- Cover for the status light on the nose of an outdoor robot: people should see one glowing band, not separate lamps.
- Behind it: three white 18 mm LED lamps, 1 W each, at the middle and 66 mm to either side. Their fronts lie 1.5 mm under the nose's surface.
- The nose is an upright cylinder of 340 mm radius there, for 250 mm along the arc.
- Datum: the lamps' centre line. The surface is free for 22 mm above and below it; another cover's edge follows above.
- No load but washing and the odd branch.
- Sun, rain, 0 to 40 °C.
- Needed: 100 a year.

Opal acrylic scatters the light and stands up to sun. A face 3 mm thick, 222 mm along its own arc and 42 mm high, stands on a frame of the same acrylic, 5 mm thick and 218 mm along the nose. The frame's slot, 196 x 16 mm, takes one sealed 12 V COB LED strip of 175 x 10 x 4 mm, whose light has no gaps. Round the slot, 13 mm above and below and 11 mm at each end are left for the bond to the nose.

Over the three lamps a plain sheet would show three spots, not one band: it would lie only 1.5 mm in front of them, where light spreads by a few millimetres, and between their edges are 66 - 18 = 48 mm of opaque nose. So the strip takes their place, stuck to the nose along the same centre line. The nose's designer is asked to leave the three lamps out; the nose itself stays as it is, and the lens covers their holes.

The strip's two thin wires turn back beside it, where the slot leaves 3 mm, and go in by an outer lamp's hole. At 5 W/m the strip takes 0.175 x 5 = 0.9 W, which that lamp's 1 W lead can feed. That is under a third of the three lamps' 3 W: if the band looks faint in full sun, a strip of 10 W/m fits the same slot, but needs a feed of 1.8 W. A dead strip is changed together with its lens, which is bonded on over it. The strip is bought, and the model below holds only the lens.

Face and frame are laser-cut flat, bent hot, each over its own form, and then cemented together. Bent cold, the face would keep a strain of 1.5 / 346.5 = 0.43%, some 14 MPa for life, and the frame 2.5 / 342.5 = 0.73%, some 23 MPa, and acrylic under lasting stress crazes. The heat also takes the laser's stress out of the cut edges before the cement touches them.

Its inside radius is 340.05 mm, which leaves a thin, even gap for the bond to the nose. No screw holes are needed, and so none can start a crack. The two lower corners are rounded to 10 mm; the upper ones stay square under the neighbouring cover's edge. The slot's corners are rounded to 3 mm, so that no crack starts there either.

The part in CadQuery (millimetres):

```python
"""Status lens. z = 0 is its lower edge, 21 mm below the lamps' centre line; the z axis is that of the nose's cylinder, and the lens faces -y."""

import math
import cadquery as cq

LAMP_R = 340
LAMP_W = 218
LAMP_H = 42
LAMP_T = 3
LAMP_CORNER = 10
LAMP_GAP = 0.05
FRAME_T = 5  # behind the face, round a sealed LED strip 10 wide and 4 thick
SLOT_L, SLOT_H, SLOT_CORNER = 196, 16, 3  # room for the strip, and for its wires beside it


def turned(r0, r1, z0, z1, angle):
    """A piece turned about the z axis through the angle, centred on -y."""
    return (
        cq.Workplane("XZ")
        .moveTo(r0, z0)
        .rect(r1 - r0, z1 - z0, centered=False)
        .revolve(angle, (0, 0, 0), (0, 1, 0))
        .rotate((0, 0, 0), (0, 0, 1), -90 - angle / 2)
    )


inside, sweep = LAMP_R + LAMP_GAP, math.degrees(LAMP_W / LAMP_R)
floor, slot_sweep = inside + FRAME_T, math.degrees(SLOT_L / LAMP_R)
low, high = (LAMP_H - SLOT_H) / 2, (LAMP_H + SLOT_H) / 2

lens = turned(inside, floor + LAMP_T, 0, LAMP_H, sweep)
lens = lens.edges("%LINE and <Z").fillet(LAMP_CORNER)
# The strip's slot, open toward the nose; its corners are the only straight edges as short as the frame is thick
lens = lens.cut(turned(inside - 1, floor, low, high, slot_sweep))
lens = lens.edges("%LINE").filter(lambda edge: edge.Length() < FRAME_T + 1).fillet(SLOT_CORNER)

result = lens
```
